Two folding propeller blades turn on steel sleeves that stand up from a hub. This piece links the sleeves' upper ends, so that each is held above and below its blade.

Requirements, from the midpoint between the sleeves:
- Sleeve spigots, 7.97 mm thick and 2.8 mm long, stand 25 mm to either side. An M5 screw with an 11.8 mm flange goes into each from above.
- A post of the hub, 12 mm wide and 21.9 mm long, supports the middle from below.
- Washers of 24 mm lie on the blades and press up against it, with 254 N from a spring and 75 N of lift each.
- Each blade pulls outward with 2.9 kN at 4,500 rpm. Half goes through this piece.
- Rain, spray and washing.
- 800 a year.

The bridge works mostly in tension between two holes, so a flat piece will do: 3 mm 6061-T6, cut to outline. The two 8 mm holes are then reamed, because their fit on the spigots shares the pull between hub and bridge.

3 mm is just more than the spigot's 2.8 mm, so the screw's flange clamps the bridge and not the sleeve's end.

Around each hole the piece is 28 mm wide, which covers the 24 mm washer. Between the eyes it narrows to 12 mm, the width of the post. There 1,450 N on 12 × 3 mm gives 40 MPa, far below the alloy's yield. Radii of 5 mm lead from the eyes into the web. The outline is symmetrical, so it can't be fitted the wrong way round.

The model, in FreeCAD:

```python
"""Hub bridge."""

import math

import FreeCAD as App
import Part
from FreeCAD import Vector

HUB_WEB = 12
HUB_R = 5
PIVOT_AT = 25
PAD_D = 28
BRIDGE_T = 3
SPIGOT_D = 8


def holes(part, d, points, z0, z1):
    tools = [
        Part.makeCylinder(d / 2, abs(z1 - z0), Vector(x, y, min(z0, z1)))
        for x, y in points
    ]
    return part.cut(tools)


def dog_bone():
    pad_r = PAD_D / 2
    web_x = HUB_WEB / 2

    # Centre of the fillet between the web and the pad
    cx = web_x + HUB_R
    dy = math.sqrt((pad_r + HUB_R) ** 2 - cx ** 2)
    cy = PIVOT_AT - dy

    # Fillet's middle point and its tangent point on the pad
    half = math.atan2(dy, cx) / 2
    mx = cx - HUB_R * math.cos(half)
    my = cy + HUB_R * math.sin(half)
    k = pad_r / (pad_r + HUB_R)
    tx = k * cx
    ty = PIVOT_AT - k * dy
    end_y = PIVOT_AT + pad_r

    outline = [
        Part.LineSegment(Vector(web_x, -cy, 0), Vector(web_x, cy, 0)),
        Part.Arc(Vector(web_x, cy, 0), Vector(mx, my, 0), Vector(tx, ty, 0)),
        Part.Arc(Vector(tx, ty, 0), Vector(0, end_y, 0), Vector(-tx, ty, 0)),
        Part.Arc(Vector(-tx, ty, 0), Vector(-mx, my, 0), Vector(-web_x, cy, 0)),
        Part.LineSegment(Vector(-web_x, cy, 0), Vector(-web_x, -cy, 0)),
        Part.Arc(Vector(-web_x, -cy, 0), Vector(-mx, -my, 0), Vector(-tx, -ty, 0)),
        Part.Arc(Vector(-tx, -ty, 0), Vector(0, -end_y, 0), Vector(tx, -ty, 0)),
        Part.Arc(Vector(tx, -ty, 0), Vector(mx, -my, 0), Vector(web_x, -cy, 0)),
    ]
    return Part.Face(Part.Wire([g.toShape() for g in outline]))


def bridge_blank():
    return dog_bone().extrude(Vector(0, 0, BRIDGE_T))


part = bridge_blank()
part = holes(part, SPIGOT_D, [(0, -PIVOT_AT), (0, PIVOT_AT)], 0, BRIDGE_T)

result = part
Part.show(result)
```
